A chip conveyor's belt is pulled by a roller chain along each edge. Ledges cover these chains, but end before the head sprockets. This part carries the cover on round one sprocket, to keep chips out. Lengths count from the discharge end, widths from the conveyor's middle, heights from the underside.

- Ledge: top at 127 mm, starting at 440 mm.
- Sprocket shaft: 69.6 mm high, at 194.5 mm, adjustable 25 mm each way. The chain's rollers reach 52.1 mm from its axis.
- The belt's side wings turn with it, higher than the rollers. Their outer faces run at 178.7 mm and wander 2 mm.
- Support: a removable upright plate, its inner face at 220.5 mm, from 4 to 154 mm long and 36 to 130 mm high. Part and plate are drawn out together toward the discharge end, with the ledge left in place; on the way they are lifted 28 mm, over weld nuts on the side wall.
- Load: spilled chips, about 5 N on the stretch up to the ledge.
- Emulsion.
- 400 a year, for both sides.

The shroud has to continue a flat ledge and then follow a sprocket that moves 50 mm. A strip of 2 mm S235, 37 mm wide, does this with one end rolled round; it is welded by its edge to the removable plate.

The roll has an inside radius of 57.4 mm, so that its top runs straight into the ledge's height. Its centre is at 171 mm, near the shaft's foremost position; there the rollers still clear it by 3.8 mm. As the shaft is run back, the gap in front opens. The strip wraps 150° round the sprocket.

The straight leg laps 20 mm onto the ledge and only rests there, so it slides out with the plate. Over the 286 mm between plate and ledge, 5 N bends it about 0.3 mm, and the rollers pass at least 5 mm below.

The inner edge lies at 183.5 mm, 2.8 mm from the wings at their widest wander. The strip has no hand, so it fits both sides.

The model, in build123d:

```python
"""Sprocket shroud. Carries the ledge on round the sprocket, to keep chips out of the chain; it comes off with the upright plate that it is welded to.
It is no finger guard: its gap opens as the take-up is run back. Origin: on its axis"""

import math
from build123d import *

FRAME_H = 127
THIN = 2
HOOD_Y1 = 440
TAIL_R = FRAME_H / 2
PITCH = 38.1
TEETH = 6
HEAD_R = PITCH / 2 / math.sin(math.pi / TEETH)
TURN_R = 32  # the axles' path where the belt turns at its far end
LOWER_Z = TAIL_R - TURN_R
HEAD_Z = LOWER_Z + HEAD_R
SHROUD_Y, SHROUD_R, SHROUD_W = 171, FRAME_H - HEAD_Z, 37  # the sprocket shrouds clear the rollers over the whole take-up, and the wings over the side play
SHROUD_WRAP, SHROUD_LAP = 150, 20  # degrees; and on the ledge
SHROUD_LEG = HOOD_Y1 + SHROUD_LAP - SHROUD_Y


def polar(centre, radius, degrees):
    return (centre[0] + radius * math.cos(math.radians(degrees)), centre[1] + radius * math.sin(math.radians(degrees)))


def arc(radius, degrees):
    """A leg of a course is (length, turn); a positive turn goes to the left."""
    return (radius * math.radians(abs(degrees)), degrees)


def follow(start, way, legs, distance):
    """Point and heading at a distance along a course, which runs straight on beyond its ends."""
    for length, turn in legs:
        if distance <= 0:
            break
        part = min(distance, length)
        swing = turn * part / length
        chord = 2 * part / math.radians(swing) * math.sin(math.radians(swing / 2)) if swing else part
        start, way, distance = polar(start, chord, way + swing / 2), way + swing, distance - part
    return polar(start, distance, way), way


def strip(start, way, legs, t):
    """Section of a sheet whose middle follows a course."""
    with BuildSketch() as section:
        with BuildLine():
            Line(polar(start, t / 2, way + 90), polar(start, t / 2, way - 90))
            for leg in legs:
                stations = [follow(start, way, [leg], leg[0] * share) for share in (0, 0.5, 1)]
                for side in (90, -90):
                    a, m, b = (polar(point, t / 2, along + side) for point, along in stations)
                    ThreePointArc(a, m, b) if leg[1] else Line(a, b)
                start, way = stations[-1]
            Line(polar(start, t / 2, way + 90), polar(start, t / 2, way - 90))
        make_face()
    return section.sketch


def across(x=0.0):
    """The plane of (y, z) at that x."""
    return Plane.YZ.offset(x)


radius = SHROUD_R + THIN / 2
with BuildPart() as part:
    extrude(across() * strip((SHROUD_LEG, radius), 180, [(SHROUD_LEG, 0), arc(radius, SHROUD_WRAP)], THIN), SHROUD_W / 2, both=True)

result = part.part
```
